Background: this rod carries the force of a small air piston out to the crosshead that works a gripper's jaws. Datum: the piston's front face, x forward.
- Piston: 14 mm long with a 6 mm hole. Behind it stands an 8 mm tail rod with an M5 thread 8 mm deep in its face. Both rods must clamp the piston between them.
- Guide and seal: bronze bush of 8 mm bore, O-ring 8 × 1.5 mm. The rod is pushed through both from behind, front end first.
- Crosshead: its flat face sits at x = 28.5. It has a centring pilot 5.48 mm across and 1.8 mm long, and an M4 screw that reaches 9.5 mm into the rod.
- Air force 190 N both ways; a knock can pull the crosshead forward with 290 N more. Stroke 6 mm, 10 million cycles.
- Air may carry moisture. 1,000 a year.

Moist air and a running seal ask for a smooth rod that does not rust: stainless 303, turned from bright bar, with its sealing length ground to 7.96 mm.

The rear end steps down to a 5.97 mm shank that centres the piston. It is 13 mm long, 1 mm less than the piston, so the tail rod meets the piston before it meets the shank. An M5 stud follows, with a 3.8 mm relief behind its thread. Air and knock together stress that neck at 480 / 11.3 = 42 MPa, besides the tightening.

In the front face a 5.5 H7 seat, 2 mm deep, takes the crosshead's pilot, so the screw only has to clamp. The M4 thread behind it holds about 7 mm of the screw. A 20° cone on the front edge lets the O-ring slip on uncut.

The model, in FreeCAD:

```python
"""Piston rod. Origin: the shoulder that bears on the piston."""

import math
import FreeCAD as App
import Part
from FreeCAD import Vector

PITCH = {3: 0.5, 4: 0.7, 5: 0.8, 6: 1.0}  # ISO metric coarse threads
MOUTH = 0.5  # a countersink is so much wider than its hole
SEAL_LEAD = 20  # angle of the lead-ins that a seal passes
SLIP = 0.04
RUN = 0.03
REAM_STOCK, REAM_ROOM = 0.2, 0.55  # a reamer's pilot hole is so much narrower and deeper
BODY_L = 45
ROD_D = 8
SPIGOT_L = 9.5
COVER_L = 11.5
PISTON_L = 14
PISTON_BORE = 6
PISTON_ROOM = 0.5  # the piston stops so far short of the cover
PILOT_L, STUD_M, STUD_END = 13, 5, 20.5
ROD_M, ROD_TAP, ROD_EDGE = 4, 11, 0.9
CENTRE_D, CENTRE_DEPTH, CENTRE_MOUTH = 5.5, 2, 5.8  # H7 seat of the crosshead's pilot
RELIEF_W = 2  # behind the threads
CROSS_X = BODY_L + SPIGOT_L
PISTON_X = COVER_L + PISTON_ROOM
ROD_X = PISTON_X + PISTON_L
ROD_L = CROSS_X - ROD_X
SEAL_RISE = math.tan(math.radians(SEAL_LEAD))


def drilled(part, x, d, depth, mouth=0):
    """The part with a hole along -X from the face at x, countersunk to mouth."""
    start, way = Vector(x, 0, 0), Vector(-1, 0, 0)
    part = part.cut(Part.makeCylinder(d / 2, depth, start, way))
    if mouth:
        part = part.cut(Part.makeCone(mouth / 2, d / 2, (mouth - d) / 2, start, way))
    return part


def reamed(part, x, d, depth, mouth=None):
    """The part with a blind H7 hole and its pilot hole."""
    part = drilled(part, x, d, depth, mouth or d + MOUTH)
    return drilled(part, x, d - REAM_STOCK, depth + REAM_ROOM)


def core_depth(depth, pitch):
    return depth + 2.5 * pitch


def tapped(part, x, d, depth, pitch=None):
    """The part with a blind thread and its core hole."""
    pitch = pitch or PITCH[d]
    part = drilled(part, x, d, depth, d + MOUTH)
    return drilled(part, x, d - pitch, core_depth(depth, pitch))


def outline(corners):
    """A face from its corners (u, v)."""
    points = [Vector(u, v, 0) for u, v in corners]
    return Part.Face(Part.makePolygon(points + points[:1]))


def turned(profile):
    """A solid of revolution about X from its outline (x, diameter)."""
    ends = [(profile[0][0], 0), (profile[-1][0], 0)]
    face = outline(ends + [(x, d / 2) for x, d in reversed(profile)])
    return face.revolve(Vector(0, 0, 0), Vector(1, 0, 0), 360)


def groove(x, size, to):
    """A ring groove about X that starts at x; size is its diameter and width, and it is open toward the diameter to."""
    d, w = size
    face = outline([(x, d / 2), (x + w, d / 2), (x + w, to / 2), (x, to / 2)])
    return face.revolve(Vector(0, 0, 0), Vector(1, 0, 0), 360)


def relief_d(m):
    return round(m - 1.5 * PITCH[m], 1)


ROD_FIT = ROD_D - SLIP
PILOT_D, ROD_END_D = PISTON_BORE - RUN, ROD_FIT - 2 * ROD_EDGE * SEAL_RISE
ROD_STUD = [
    (-STUD_END, relief_d(STUD_M)), ((STUD_M - relief_d(STUD_M)) / 2 - STUD_END, STUD_M), (-PILOT_L, STUD_M),
    ((PILOT_D - STUD_M) / 2 - PILOT_L, PILOT_D), (0, PILOT_D)]

rod = turned(ROD_STUD + [(0, ROD_FIT), (ROD_L - ROD_EDGE, ROD_FIT), (ROD_L, ROD_END_D)])
rod = rod.cut(groove(-PILOT_L - RELIEF_W, (relief_d(STUD_M), RELIEF_W), ROD_D))
rod = reamed(rod, ROD_L, CENTRE_D, CENTRE_DEPTH, CENTRE_MOUTH)
rod = tapped(rod, ROD_L, ROD_M, ROD_TAP)

result = rod
Part.show(result)
```
